- Job: the single blade of a hand pipe cutter. It rolls round steel pipe and wedges the wall apart, up to 5 mm deep.
- It turns on a fixed 7.95 mm pin, between two flat faces 15 mm in diameter and 18.2 mm apart. It alone keeps the cut on its track, so end play must be small.
- Room: a pocket 21 mm wide with a radius of 18.5 mm about the pin. Beside the pocket the housing's front face lies 8.4 mm from the pin's axis, and the pipe must not touch it.
- Load: 6 kN, straight toward the pin.
- Oil, water and grit get in; users replace it when blunt.
- Quantity: 5,000 a year, plus spares.

The edge has to stay hard under 6 kN, so I use O1 tool steel, turned from bar, hardened, then ground on the bore, hub faces and bevels.

A diameter of 34 mm leaves 1.5 mm of room in the pocket and puts the edge 8.6 mm beyond the housing, well over the 5 mm wall. The hub is 17 mm across, about level with the housing's front, which leaves 8.5 mm of blade.

The blade is 4 mm thick and tapers over 6.5 mm to a 0.2 mm land, an included angle of about 33 degrees. A 1.5 mm radius joins it to the hub, where a sharp corner could start a crack.

The hub is 18 mm wide. That leaves 0.2 mm of end play and spreads the load: 6000 / (8 x 17) is 44 MPa on the pin. The 8 mm bore runs with 0.05 mm of clearance.

CAD program (FreeCAD, mm):

```python
"""Cutting wheel."""

import FreeCAD as App
import Part
from FreeCAD import Vector

BREAK = 0.5
BORE = 8
WHEEL_D, HUB_D, HUB_W = 34, 17, 18  # hub
BLADE_T, BLADE_LAND, BEVEL_H, BLADE_FILLET = 4, 0.2, 6.5, 1.5

profile = [
    (BORE / 2, -HUB_W / 2),
    (HUB_D / 2, -HUB_W / 2),
    (HUB_D / 2, -BLADE_T / 2),
    (WHEEL_D / 2 - BEVEL_H, -BLADE_T / 2),
    (WHEEL_D / 2, -BLADE_LAND / 2),
    (WHEEL_D / 2, BLADE_LAND / 2),
    (WHEEL_D / 2 - BEVEL_H, BLADE_T / 2),
    (HUB_D / 2, BLADE_T / 2),
    (HUB_D / 2, HUB_W / 2),
    (BORE / 2, HUB_W / 2),
]
points = [Vector(x, 0, z) for x, z in profile]
face = Part.Face(Part.makePolygon(points + points[:1]))
wheel = face.revolve(Vector(0, 0, 0), Vector(0, 0, 1), 360)

# blade roots
roots = [
    e for e in wheel.Edges
    if isinstance(e.Curve, Part.Circle)
    and abs(e.Curve.Radius - HUB_D / 2) < 1e-4
    and abs(e.Curve.Center.z) < BLADE_T
]
wheel = wheel.makeFillet(BLADE_FILLET, roots)

# hub ends
ends = [
    e for e in wheel.Edges
    if isinstance(e.Curve, Part.Circle)
    and abs(abs(e.Curve.Center.z) - HUB_W / 2) < 1e-4
]
wheel = wheel.makeChamfer(BREAK, ends)

result = wheel
Part.show(result)
```
